A levelling rod on a robot arm needs a fixed end, high above the turntable. This part holds it.

Datum: centre of the seat on the deck; X along the rod's plane, Y square to it, Z up, in mm.
- Seat 76 (X) by 49 (Y), with M8 threads at (±29, ±13) and 6 mm dowels at (±12, −17).
- Rod pin: axis along Y at X 0, Z 286, entering a face at Y 24.5. It needs an M10 thread behind a 16 mm bush seated 8 deep. The rod's centre line is at Y 35.5.
- In an overrun the arm passes 32 behind that face, over the head. A pocket 44 across in the arm's edge gives this room; beside the pocket the arm passes only 3 behind the face.
- Worst rod load, either way: 6.8 kN at 5° to level, or 7.5 kN at 50°. No lasting bend allowed.
- Indoor, painted surroundings. 400 a year.

The near-level pull is the hard case: 6.8 kN acts 268 mm above the column's root. I make the column solid, in ductile iron, and sand cast it in one piece with foot and head, so the only joint in the bending path is the one under the foot.

At the root the section is about 40 mm along X by 42 mm deep. With its rounded corners that is some 10,500 mm³, so the bending stress is about 175 MPa, below ductile iron's yield of 250 MPa or more; the peak in the root's fillet is to be tested. Higher up the moment falls, so the column slims to 32 by 24 mm under the head; one face leans 4° to do this.

The head is 30 mm deep, 2 mm clear of the passing arm. Its face is milled for the bush seat and thread. The foot is 16 mm thick under the four screws, and two dowels fix its position.

CAD program (CadQuery, mm):

```python
"""Rod anchor."""

import math
import cadquery as cq

SHOULDER_HIGH = 453
REAR_LEG = (186, 83)
DRAFT = 1
THIN_STOCK = 2
LEAD = 0.5  # lead-in chamfers
PITCH = {3: 0.5, 4: 0.7, 5: 0.8, 6: 1, 8: 1.25, 10: 1.5, 12: 1.75, 14: 1.5, 16: 2, 20: 1.5, 32: 1.5}  # M14, M20 and M32 are fine threads
CLEAR = {3: 3.4, 4: 4.5, 5: 5.5, 6: 6.6, 8: 9, 10: 11}
DECK_PAD = 250
ANCHOR_FOOT, ANCHOR_FOOT_H, ANCHOR_NEAR, ANCHOR_PARTING, HEAD_SEAT = (76, 49), 16, 111, 124, (21.5, 6)
ANCHOR_LEAN = 4  # degrees; the column deepens toward its foot, where it takes the rear rod's pull as a moment
CRANK_BOSS = 36
REAR_ROD_Y = 152
PIN_FACE = 11
BUSH = 16
BUSH_SEAT = 8
PIN_THREAD = 10


def polar(r, angle):
    return r * math.cos(math.radians(angle)), r * math.sin(math.radians(angle))


def corners(w, h, centre=(0, 0)):
    return [(centre[0] + i * w / 2, centre[1] + j * h / 2) for i, j in ((1, 1), (-1, 1), (-1, -1), (1, -1))]


ANCHOR_H = SHOULDER_HIGH + REAR_LEG[1] - DECK_PAD
ANCHOR_FACE = REAR_ROD_Y - PIN_FACE
ANCHOR_MID = ANCHOR_FACE - ANCHOR_FOOT[1] / 2


def tap_drill(d):
    return round(d - PITCH[d] + 0.01, 1)


ANCHOR_SCREWS, ANCHOR_PINS = corners(58, 26, (0, ANCHOR_MID)), [(x, ANCHOR_MID - 17) for x in (-12, 12)]


def panel(w, h, r, centre=(0, 0)):
    return cq.Sketch().push([centre]).rect(w, h).reset().vertices().fillet(r)


def disc(d, centre=(0, 0)):
    return cq.Sketch().push([centre]).circle(d / 2)


def belt(*wheels):
    """The outline that is drawn tight round circles (x, y, radius), anticlockwise."""
    following = wheels[1:] + wheels[:1]
    outs = [
        math.degrees(math.atan2(y1 - y0, x1 - x0) - math.acos((r0 - r1) / math.hypot(x1 - x0, y1 - y0)))
        for (x0, y0, r0), (x1, y1, r1) in zip(wheels, following)
    ]
    sketch = cq.Sketch()
    for (x0, y0, r0), (x1, y1, r1), out, onward in zip(wheels, following, outs, outs[1:] + outs[:1]):
        start = cq.Vector(x0, y0) + cq.Vector(*polar(r0, out))
        end, middle, leave = [
            cq.Vector(x1, y1) + cq.Vector(*polar(r1, angle))
            for angle in (out, out + (onward - out) % 360 / 2, onward)
        ]
        sketch = sketch.segment(start, end).arc(end, middle, leave)
    return sketch.assemble()


def drafted(sketch, start, end, r=0, draft=DRAFT):
    """The sketch drawn from one level to another, leaning in as it goes, with its far edge rounded."""
    body = cq.Workplane("XY").placeSketch(sketch).extrude(abs(end - start), taper=draft)
    if r:
        body = body.faces(">Z").edges().fillet(r)
    if end < start:
        body = body.mirror("XY")
    return body.translate((0, 0, start))


def parted(sketch, low, parting, high, r_low=0, r_high=0):
    """A cast body with draft both ways from its parting."""
    return drafted(sketch, parting, low, r_low).union(drafted(sketch, parting, high, r_high))


def anchor_casting():
    """X across the column, Y up from the deck. Against the brief's datum, X is reversed, Y is its Z, and Z is its Y plus 116.5."""
    column = parted(
        belt((0, ANCHOR_H, 16), (-14, 10, 6), (14, 10, 6)),
        ANCHOR_FACE - ANCHOR_FOOT[1], ANCHOR_PARTING, ANCHOR_FACE - 3, 0, 5,
    )
    behind = (
        cq.Workplane("XY", origin=(0, ANCHOR_H, ANCHOR_NEAR + 4))
        .transformed(rotate=(ANCHOR_LEAN, 0, 0))
        .rect(200, 1000)
        .extrude(-100)
    )
    boss = parted(disc(CRANK_BOSS + 2, (0, ANCHOR_H)), ANCHOR_NEAR, ANCHOR_PARTING, ANCHOR_FACE + THIN_STOCK, 4, 0)
    foot = parted(
        panel(ANCHOR_FOOT[0], ANCHOR_FOOT_H + 2 * THIN_STOCK, 1.5, (0, ANCHOR_FOOT_H / 2)),
        ANCHOR_FACE - ANCHOR_FOOT[1], ANCHOR_PARTING, ANCHOR_FACE,
    )
    top = ANCHOR_FOOT_H + THIN_STOCK
    return (
        column.cut(behind)
        .faces("<Z").edges().fillet(5)
        .union(boss)
        .union(foot)
        # the corner where the column stands on the foot
        .edges(cq.selectors.BoxSelector((-25, top - 1, 94), (25, top + 1, 140), boundingbox=True))
        .fillet(2)
    )


anchor = anchor_casting()
anchor = anchor.cut(cq.Workplane("XY").box(100, 5, 200, centered=(True, False, False)).translate((0, -5, 0)))
anchor = anchor.cut(
    cq.Workplane("XY", origin=(0, ANCHOR_H, ANCHOR_FACE)).circle(CRANK_BOSS / 2 + 2).extrude(THIN_STOCK)
)
for side in (-1, 1):  # seats of the screw heads
    anchor = anchor.cut(
        cq.Workplane("XY")
        .box(ANCHOR_FOOT[0] - HEAD_SEAT[0], HEAD_SEAT[1], 200, centered=(True, False, False))
        .translate((side * (ANCHOR_FOOT[0] + HEAD_SEAT[0]) / 2, ANCHOR_FOOT_H, 0))
    )

# bush seat, with a lead-in at its mouth
anchor = anchor.cut(
    cq.Workplane("XZ", origin=(0, ANCHOR_H, ANCHOR_FACE))
    .polyline([(0, 0), (BUSH / 2 + LEAD, 0), (BUSH / 2, -LEAD), (BUSH / 2, -BUSH_SEAT), (0, -BUSH_SEAT)])
    .close()
    .revolve(360, (0, 0, 0), (0, 1, 0))
)

# A blind thread or reamed hole is drilled deeper than it is finished.
anchor = (
    anchor.copyWorkplane(cq.Workplane("XZ"))
    .pushPoints(ANCHOR_SCREWS).hole(CLEAR[8], ANCHOR_FOOT_H)
    .pushPoints(ANCHOR_PINS).hole(6, 9)
    .pushPoints(ANCHOR_PINS).hole(6 - 0.2, 9 + 1)
    .copyWorkplane(cq.Workplane("XY", origin=(0, 0, ANCHOR_FACE - BUSH_SEAT)))
    .pushPoints([(0, ANCHOR_H)]).hole(PIN_THREAD, 15)
    .pushPoints([(0, ANCHOR_H)]).hole(tap_drill(PIN_THREAD), 15 + 3 * PITCH[PIN_THREAD])
)

result = anchor
```
